- Insulating support for bolted high-current joints: a strip fuse, a current shunt or a copper bar that ends in a cable terminal.
- Datum: top of an earthed steel plate (z = 0), centre of the part.
- Two M8 brass inserts at x = ±30.5, with their contact faces at z = 48. The neighbouring switchgear's faces are 1.6 higher; a fuse blade or washer makes up the difference. Each insert is 16 long in all, with a flange 16 across and 1.5 thick and a hexagonal body, 13 across flats; a round waist, 11 across, runs from 7.5 to 10 below the contact face and takes the cable's pull. Bolts are tightened to 12 N m.
- Copper bars 18 wide and fuse blades lie along x on the inserts.
- Plate: two M4 studs at y = ±29.
- Up to 472 V to the plate, 50 A continuous.
- Warm, closed hood; flame-retardant.
- 80,000 a year.

The 12 N m on each bolt must not turn the insert or loosen the joint with time. I mould glass-filled nylon round the hexagonal inserts, with 4 mm of plastic all round. Their flanges stand 0.5 mm proud, so the bolt clamps metal on metal and no plastic can creep under it.

The body is a hollow box, 94 x 34 mm, open below. Its walls are 2.5 mm and its roof 3 mm; only the two bosses round the inserts are thicker. Each boss is closed underneath, with 2 mm of room for the bolt's tip, so live metal ends 32 mm above the plate.

Two fences, 10 mm high, run along the top. There is 26 mm between them, so an 18 mm bar has 4 mm on each side and cannot swing far while it is tightened. Ears 3 mm thick reach out to the studs at y = ±29, clear of the box.

CAD program (CadQuery, mm):

```python
"""Stud base. A strip fuse holder, 61 between its M8 inserts, whose flanges stand proud; it also carries the shunt and the two DC terminals."""

from math import cos, radians, sin
import cadquery as cq

WALL = 3
ROOT_R = 0.8
DRAFT = 1
FINE_DRAFT = 0.6
INSERT_FLANGE_D, INSERT_FLANGE_T, INSERT_AF, INSERT_L, INSERT_WAIST_D, INSERT_WAIST = 16, 1.5, 13, 16, 11, (7.5, 10)  # the M8 inserts under the main current's joints, tightened to 12 N m
INSERT_WALL = 4  # of plastic all round such an insert
TIP_ROOM = 2  # under an insert, for the screw's tip
CLEAR = {3: 3.4, 4: 4.5, 5: 5.5, 6: 6.6, 8: 9}  # clearance holes by thread
BODY_WALL = 2.5
STUD_SPAN, STUD_BASE_L, STUD_BASE_W, STUD_BASE_H, STUD_BASE_R, INSERT_PROUD = 61, 94, 34, 48, 5, 0.5
EAR_W, EAR_Y, EAR_END, FENCE_L, FENCE_T, FENCE_H, FENCE_Y = 22, 29, 7, 78, 2, 10, 14


def block(length, width, r, height):
    """A rounded block that has its full size at z = 0 and narrows by the draft upward."""
    section = cq.Sketch().rect(length, width).vertices().fillet(r)
    return cq.Workplane("XY").placeSketch(section).extrude(height, taper=DRAFT)


def hexagon(af):
    """The corners of a hexagon that points along y."""
    r = af / 2 / cos(radians(30))
    return [(r * sin(radians(60 * i)), r * cos(radians(60 * i))) for i in range(6)]


def insert_seat(z, at):
    """The room of a moulded-in insert M8 whose flange lies at z, and of the bolt's tip under it."""
    top, bottom = INSERT_WAIST
    return (
        cq.Workplane("XY")
        .circle(INSERT_FLANGE_D / 2).extrude(-INSERT_FLANGE_T)
        .faces("<Z").workplane().polyline(hexagon(INSERT_AF)).close().extrude(top - INSERT_FLANGE_T)
        .faces("<Z").workplane().circle(INSERT_WAIST_D / 2).extrude(bottom - top)
        .faces("<Z").workplane().polyline(hexagon(INSERT_AF)).close().extrude(INSERT_L - bottom)
        .faces("<Z").workplane().circle(8 / 2).extrude(TIP_ROOM, taper=DRAFT)
        .translate((*at, z))
    )


def insert_boss(z, height, at):
    """An even wall round an insert's hexagon; it has its full size at z and hangs down from there."""
    corners = hexagon(INSERT_AF + 2 * INSERT_WALL)
    section = cq.Sketch().polygon([*corners, corners[0]]).vertices().fillet(INSERT_WALL)
    plane = cq.Plane(origin=(*at, z), xDir=(1, 0, 0), normal=(0, 0, -1))
    return cq.Workplane(plane).placeSketch(section).extrude(height, taper=FINE_DRAFT)


top, inserts = STUD_BASE_H - INSERT_PROUD, [(-STUD_SPAN / 2, 0), (STUD_SPAN / 2, 0)]
roof = top - WALL

part = (
    block(STUD_BASE_L, STUD_BASE_W, STUD_BASE_R, top)
    .union(block(EAR_W, 2 * (EAR_Y + EAR_END), STUD_BASE_R, WALL))
    .cut(block(STUD_BASE_L - 2 * BODY_WALL, STUD_BASE_W - 2 * BODY_WALL, STUD_BASE_R - BODY_WALL, roof))
)
for p in inserts:
    part = part.union(insert_boss(roof, INSERT_L + TIP_ROOM - 1, p))

fences = (
    cq.Workplane("XY", origin=(0, 0, top))
    .pushPoints([(0, -FENCE_Y), (0, FENCE_Y)])
    .rect(FENCE_L, FENCE_T)
    .extrude(FENCE_H, taper=DRAFT)
)
part = part.union(fences)

# the edges at which the bosses and walls, the fences, and the body above its ears rise
roof_roots = cq.selectors.BoxSelector(
    (-STUD_BASE_L / 2, -STUD_BASE_W / 2, roof - 0.1), (STUD_BASE_L / 2, STUD_BASE_W / 2, roof + 0.1)
)
fence_roots = cq.selectors.BoxSelector(
    (-FENCE_L / 2 - 1, -FENCE_Y - FENCE_T / 2 - 0.5, top - 0.1), (FENCE_L / 2 + 1, FENCE_Y + FENCE_T / 2 + 0.5, top + 0.1)
)
ear_roots = cq.selectors.BoxSelector(
    (-EAR_W / 2, -STUD_BASE_W / 2 - 0.5, WALL - 0.1), (EAR_W / 2, STUD_BASE_W / 2 + 0.5, WALL + 0.1)
)
part = part.edges(roof_roots + fence_roots + ear_roots).fillet(ROOT_R)

for p in inserts:
    part = part.cut(insert_seat(STUD_BASE_H, p))

holes = (
    cq.Workplane("XY")
    .pushPoints([(0, -EAR_Y), (0, EAR_Y)])
    .circle(CLEAR[4] / 2)
    .extrude(10, both=True)
)
result = part.cut(holes)
```
